- The shortest of six graded pins that read a key's cuts in a lock plug. Datum: the plug's axis, heights measured upwards.
- Chamber in the plug: 3 mm wide, upright, ending in a 118° drill point 1.8 mm above the axis.
- Key: with the key home, the bottom of this pin's cut lies at -1.89 mm. The cut's flanks slope 32° and push the pin down as the key slides in.
- Parting line between plug and body: -6.49 mm. The pin's lower end must lie on it when the key is home.
- Body: 13 mm bore, which the lower end sweeps round as the plug turns.
- Driver pin below: flat-ended, 2.9 mm, pushed up with 0.5 to 1.2 N.
- The plug should find its upright position as the key is drawn.
- About one per lock, as codes vary: some 100,000 a year.

The key's cut and the parting line set the length: 6.49 - 1.89 = 4.6 mm. The pin is C360 brass, turned from wire and parted off, and 2.9 mm thick for 0.1 mm of play in its chamber.

The upper end is a 118° cone like the drill point it rests in. Its flank is close to the key's 32°, so the blade pushes it down smoothly. The tip is rounded to 0.5 mm.

The lower end rides round a 6.5 mm bore radius. A flat end would touch at its corners, so it is domed to 6 mm radius and touches at the middle.

As the key is drawn, its flanks push the key pins down into the driver pins' 3 mm chambers in the body. If the plug is a little off, the 0.35 mm chamfer round the dome bears on the chamber's edge and steers the plug upright. The key's edge lies at -2 mm, so this shortest pin goes down only 2 - 1.89 = 0.11 mm, and the longer pins do most of the steering.

CAD program (FreeCAD, mm):

```python
"""Key pin 1. Its tip is at the origin. The domed end lies on the shear line; its chamfer steers the plug upright as the key is drawn."""

import FreeCAD as App
import Part
from FreeCAD import Vector
from math import cos, radians, sin, sqrt, tan

POINT = 118
PIN_D = 2.9
PIN_TIP_R = 0.5
PIN_DOME_R = 6
PIN_CHAMFER = 0.35
SHORTEST_PIN = 4.6
PIN_STEP = 0.5
POINT_SLOPE = tan(radians(90 - POINT / 2))
TIP_LOSS = PIN_TIP_R / sin(radians(POINT / 2)) - PIN_TIP_R


def cap_height(radius, x):
    return radius - sqrt(radius ** 2 - x ** 2)


DOME_H = cap_height(PIN_DOME_R, PIN_D / 2 - PIN_CHAMFER)


def pin_length(depth):
    return SHORTEST_PIN + (depth - 1) * PIN_STEP


depth = 1

r, length, half = PIN_D / 2, pin_length(depth), radians(POINT / 2)
tip = Vector(0, 0, 0)
blend = Vector(PIN_TIP_R * cos(half), 0, PIN_TIP_R * (sin(half) - 1))
shoulder = Vector(r, 0, TIP_LOSS - r * POINT_SLOPE)
chamfer_top = Vector(r, 0, DOME_H + PIN_CHAMFER - length)
rim = Vector(r - PIN_CHAMFER, 0, DOME_H - length)
dome_end = Vector(0, 0, -length)
tip_mid = Vector(blend.x / 2, 0, -cap_height(PIN_TIP_R, blend.x / 2))
dome_mid = Vector(rim.x / 2, 0, cap_height(PIN_DOME_R, rim.x / 2) - length)

profile = Part.Wire([
    Part.Arc(tip, tip_mid, blend).toShape(),
    Part.LineSegment(blend, shoulder).toShape(),
    Part.LineSegment(shoulder, chamfer_top).toShape(),
    Part.LineSegment(chamfer_top, rim).toShape(),
    Part.Arc(rim, dome_mid, dome_end).toShape(),
    Part.LineSegment(dome_end, tip).toShape(),
])

result = Part.Face(profile).revolve(Vector(0, 0, 0), Vector(0, 0, 1), 360)
Part.show(result)
```
